- First gear of a micro servo, carried by the motor's 1.0 mm steel shaft; 300,000 a year.
- It drives a brass wheel of 32 teeth, module 0.3, 20 degree pressure angle, profile shift -0.5, tip diameter 9.94 mm. The axes are 5.865 mm apart and the reduction is 4.57:1.
- Heights from the motor's front face: motor nose up to 0.65, driven wheel from 0.8 to 1.4, underside of another overlapping wheel at 2.5.
- The motor is fitted with this gear already on it, through a 4.0 mm hole.
- Torque 1.3 mN m at stall; up to 25,000 rpm, greased.

A reduction of 4.57 from 32 teeth means 7 teeth. So few would be undercut, so the profile is shifted by +0.55, close to the 0.59 that avoids it fully. The shift also thickens the roots and leaves 0.35 mm of metal between tooth root and bore.

Load is tiny, so free-cutting brass is enough: turned from bar, bored, sized and then hobbed. The 0.985 bore is a press fit on the 1.0 shaft, with a small countersink to start it.

The mating wheel is only 0.6 wide, but the pinion is 1.4 long to gain grip on the shaft. It starts 0.1 above the motor's nose and ends 0.35 below the overlapping wheel. At 2.92 across the tips it passes the 4.0 hole with the motor.

The part in build123d (millimetres):

```python
"""Motor pinion; z = 0 is its end toward the motor, 0.75 above the motor's front face."""

import functools
import math
from build123d import *

MODULE = 0.3
PRESSURE_ANGLE, BACKLASH, ROOT_R = 20, 0.015, 0.1
MOTOR_PINION = (7, 0.55, 2.92, BACKLASH)
MOUTH = 0.15
MOTOR_PINION_L = 1.4
MOTOR_PINION_BORE = 0.985


def polar(radius, angle):
    return radius * math.cos(angle), radius * math.sin(angle)


@functools.cache
def gear_outline(gear):
    """Involute teeth, the first on +x."""
    teeth, shift, tip_d, backlash = gear
    alpha = math.radians(PRESSURE_ANGLE)
    base, root, tip = MODULE * teeth / 2 * math.cos(alpha), MODULE * (teeth / 2 - 1.25 + shift), tip_d / 2

    def half_angle(radius):
        roll = math.acos(min(base / radius, 1))
        at_pitch = (math.pi / 2 + 2 * shift * math.tan(alpha) - backlash / MODULE) / teeth
        return at_pitch + math.tan(alpha) - alpha - math.tan(roll) + roll

    start = max(base, root)
    radii = [start + (tip - start) * k / 4 for k in range(5)]
    with BuildSketch() as tooth:
        with BuildLine():
            left = Spline([polar(r, half_angle(r)) for r in radii])
            right = Spline([polar(r, -half_angle(r)) for r in radii])
            ThreePointArc(left @ 1, (tip, 0), right @ 1)
            Polyline(left @ 0, polar(root - MODULE, half_angle(start)), polar(root - MODULE, -half_angle(start)), right @ 0)
        make_face()
    with BuildSketch() as outline:
        Circle(root)
        with PolarLocations(0, teeth):
            add(tooth.sketch)
        fillet(outline.vertices().filter_by(lambda v: abs(math.hypot(v.X, v.Y) - root) < 1e-4), ROOT_R)
    return outline.sketch


with BuildPart() as part:
    extrude(gear_outline(MOTOR_PINION), amount=MOTOR_PINION_L)
    with Locations(Rotation(180, 0, 0)):
        CounterSinkHole(MOTOR_PINION_BORE / 2, MOTOR_PINION_BORE / 2 + MOUTH, counter_sink_angle=90)

result = part.part
```
